Please design the floor section of a tracked vehicle's welded hull. Three sections, each 2,000 mm across by 1,850 mm along, make the floor; we build 10 hulls a year and want one pattern for all 30.

Datum is the section's centre, x across, y along. Cross members 80 mm wide lie on top. Their centres are at y = -525 and 175 in the front section, -875, -325 and 475 in the middle one, and 685, 195 and -865 in the rear one, which may be turned end for end (these are its own coordinates). The longest bare span is 980 mm.

Each section needs two drain openings of 140 mm at x = 150, one in each half, closed from below by bolted, gasketed covers of 220 mm diameter. The vehicle swims, with up to 1 m of water pressing from below, and it grounds on stones.

The section is a plain rectangle of 8 mm S355, laser-cut. One metre of water is 0.0098 MPa. On a strip fixed at both ends of the 980 mm span, that gives 0.0098 × 980² / (2 × 8²) = 74 MPa, about a fifth of the steel's yield strength of 355 MPa. A stone presses on one spot: 10 kN at mid-span, spread over a patch 100 mm across, bends the plate to about 250 MPa, and the water adds 37 MPa there. That holds, but the vehicle weighs some 100 kN, and above about 13 kN on one stone the plate takes a lasting dent. After a hard grounding, floor and drain covers must be checked for dents and leaks before the vehicle swims again.

One pattern works only if the drain openings miss the cross members in all three places. The bands y = -825 to -565 and 235 to 435 stay free, one in each half. The openings therefore sit at y = -665 and 330.

Each has six M8 threads on a 180 mm circle, midway between the 140 mm opening and the cover's 220 mm edge. The nearest thread still clears a cross member by 13 mm. The threads are cut straight into the plate, so a cover comes off from below with one spanner and no nuts inside the hull.

The model, in FreeCAD:

```python
"""Floor plate."""

from math import cos, radians, sin

import FreeCAD as App
import Part
from FreeCAD import Vector

PLATE = 8
TUB_X = 1000
BOW_FOOT_Y = -2700
STERN_FOOT_Y = 2850
FLOOR_LENGTH = (STERN_FOOT_Y - BOW_FOOT_Y) / 3
BELLY_D = 140
BELLY_OPENINGS = ((150, -665), (150, 330))
COVER_LAP = 40


def polar(radius, angle):
    return radius * cos(radians(angle)), radius * sin(radians(angle))


def ring_of(diameter, count, start=0):
    return [polar(diameter / 2, start + 360 * k / count) for k in range(count)]


def circles(diameter, points):
    """Round holes through the plate."""
    return [Part.makeCylinder(diameter / 2, PLATE + 2, Vector(x, y, -1)) for x, y in points]


def shifted(points, by):
    return [(x + by[0], y + by[1]) for x, y in points]


BELLY_BOLTS = ring_of(BELLY_D + COVER_LAP, 6)

plate = Part.makeBox(2 * TUB_X, FLOOR_LENGTH, PLATE, Vector(-TUB_X, -FLOOR_LENGTH / 2, 0))
holes = circles(BELLY_D, BELLY_OPENINGS)
for opening in BELLY_OPENINGS:
    holes += circles(8, shifted(BELLY_BOLTS, opening))

result = plate.cut(holes)
Part.show(result)
```
